- **Purpose:** houses the motion computer behind and above a humanoid's pelvis. Datum: x = 0 in the middle, y forward, z = 0 at the hip's roll axis.
- **Seat:** the top edge of the pelvis's rear plate, z = 90, y = -119 to -107, with M4 threads at x = -18 and 18, y = -113.
- **Computer:** 68 wide, 98 long, 30 high, centred at y = -136, underside at z = 98. Two screws hold its front end at x = -22 and 22, z = 113, and are reached from behind through tunnels in it. Its cables leave sideways above it.
- **Lid:** closes the rear at y = -198, from z = -18 to 160. It is 78 wide at the top, 50 at z = 48 and 42 at the foot. Screws at x = ±16, z = 40 and x = ±32, z = 137. It carries a 50 mm fan at x = 0, z = 124, which cools the computer.
- **Keep clear:** hip arms swing behind the rear plate as far as y = -150. The torso leans back over the box with a recess 90 wide.
- **Surroundings:** soot and drips. Two a year.

Because the hip arms swing right behind the pelvis, the box has the shape of a hook. Its upper part reaches forward over the plate to y = -76. Below z = 90 only a slim tail remains, whose front wall at y = -158 keeps 8 mm from the arms. The width of 78 mm leaves 6 mm a side in the torso's recess.

With posts inside and no mould affordable for two a year, it is laser-sintered in PA12, with 2.5 mm walls, and painted black.

The floor rests on the rear plate. Two holes in the roof let the M4 screws and their key down to it before the computer goes in. Left open, they would let drips fall straight on the computer, so once the screws are tight, each 7.8 mm hole is closed with a 15 mm disc of aluminium tape. It laps 3.6 mm on to the painted roof all round, and a new one is stuck on whenever these screws have been undone. The computer then slides in from the rear against two 8 mm posts on the front wall, with 2.5 mm of air at each side. An 18 mm hole in each flank, above the computer, passes the cables. Four posts 13 across take the lid's tapping screws.

The part in FreeCAD (millimetres):

```python
"""Pelvis box."""

import math
import FreeCAD as App
import Part
from FreeCAD import Vector

SKIN = 2.5  # wall of the sintered covers
CLEAR = 4.5  # ISO 273 medium, M4
HEAD = 7  # ISO 4762, M4


def polar(r, angle, centre=(0, 0)):
    return centre[0] + r * math.cos(math.radians(angle)), centre[1] + r * math.sin(math.radians(angle))


def grid(us, vs):
    return tuple((u, v) for u in us for v in vs)


def belt(y, *rounds):
    """The outline across y that runs anticlockwise round circles (x, z, radius); a negative radius is an inside corner."""
    def spot(r, angle, centre):
        x, z = polar(r, angle, centre)
        return Vector(x, y, z)

    outs = []
    for (u, v, r), (p, q, s) in zip(rounds, rounds[1:] + rounds[:1]):
        outs.append(math.degrees(math.atan2(q - v, p - u) - math.acos((r - s) / math.hypot(p - u, q - v))))
    edges = []
    for k, (u, v, r) in enumerate(rounds):
        before, out = outs[k - 1], outs[k]
        middle = before + ((out - before + 180) % 360 - 180) / 2
        p, q, s = rounds[(k + 1) % len(rounds)]
        start, end = spot(r, out, (u, v)), spot(s, out, (p, q))
        edges.append(Part.Arc(spot(r, before, (u, v)), spot(r, middle, (u, v)), start).toShape())
        edges.append(Part.LineSegment(start, end).toShape())
    return Part.Face(Part.Wire(edges))


def bars(d, y0, y1, spots):
    """Cylinders along y from y0 to y1 at the spots (x, z)."""
    return [Part.makeCylinder(d / 2, y1 - y0, Vector(x, y0, z), Vector(0, 1, 0)) for x, z in spots]


FAR = 400  # a cut that runs right through
PELVIS_REAR = -107
PELVIS_T = 12
DECK_Z = 90
BOX_W, BOX_FRONT, BOX_Z, BOX_SEAM, BOX_NOSE = 39, -158, (-18, 160), -198, -76
BOX_SCREWS = grid((-18, 18), (PELVIS_REAR - PELVIS_T / 2,))
LID_SCREWS = grid((-16, 16), (40,)) + grid((-32, 32), (137,))
BOX_PORT = (-130, 140)
COMPUTER_FRONT = BOX_NOSE - 11
COMPUTER_SCREWS = grid((-22, 22), (DECK_Z + 8 + 15,))


def form(t):
    low, top = BOX_Z
    rear = BOX_SEAM - t
    profile = belt(rear, (-12, low + 9, 9 - t), (12, low + 9, 9 - t), (65, 48, -40 - t), (BOX_W - 20, 94, 20 - t), (BOX_W - 16, top - 16, 16 - t),
                   (16 - BOX_W, top - 16, 16 - t), (20 - BOX_W, 94, 20 - t), (-65, 48, -40 - t))
    solid = profile.extrude(Vector(0, BOX_NOSE - t - rear, 0))
    step = Part.makeBox(2 * FAR, t - BOX_FRONT, FAR + DECK_Z + t, Vector(-FAR, BOX_FRONT - t, -FAR))
    corner = Vector(0, BOX_FRONT - t, DECK_Z + t)
    step = step.makeFillet(4 + t, [e for e in step.Edges if e.CenterOfMass.distanceToPoint(corner) < 0.01])
    return solid.cut(step)


def pelvis_box():
    hollow = form(SKIN)
    for post in bars(13, BOX_SEAM - 8, BOX_SEAM + 10, LID_SCREWS) + bars(8, COMPUTER_FRONT, COMPUTER_FRONT + 12, COMPUTER_SCREWS):
        hollow = hollow.cut(post)
    box = form(0).cut(hollow)

    holes = []
    for x, y in BOX_SCREWS:  # the holes in the roof are taped over once the screws are tight
        holes.append(Part.makeCylinder(CLEAR / 2, SKIN, Vector(x, y, DECK_Z)))
        holes.append(Part.makeCylinder((HEAD + 0.8) / 2, FAR, Vector(x, y, DECK_Z + SKIN)))
    holes += bars(2.3, BOX_SEAM, BOX_SEAM + 9, LID_SCREWS)
    holes += bars(2.3, COMPUTER_FRONT, COMPUTER_FRONT + 9, COMPUTER_SCREWS)
    holes.append(Part.makeCylinder(18 / 2, 2 * FAR, Vector(-FAR, *BOX_PORT), Vector(1, 0, 0)))  # cable ways
    for hole in holes:
        box = box.cut(hole)
    return box.removeSplitter()


result = pelvis_box()
Part.show(result)
```
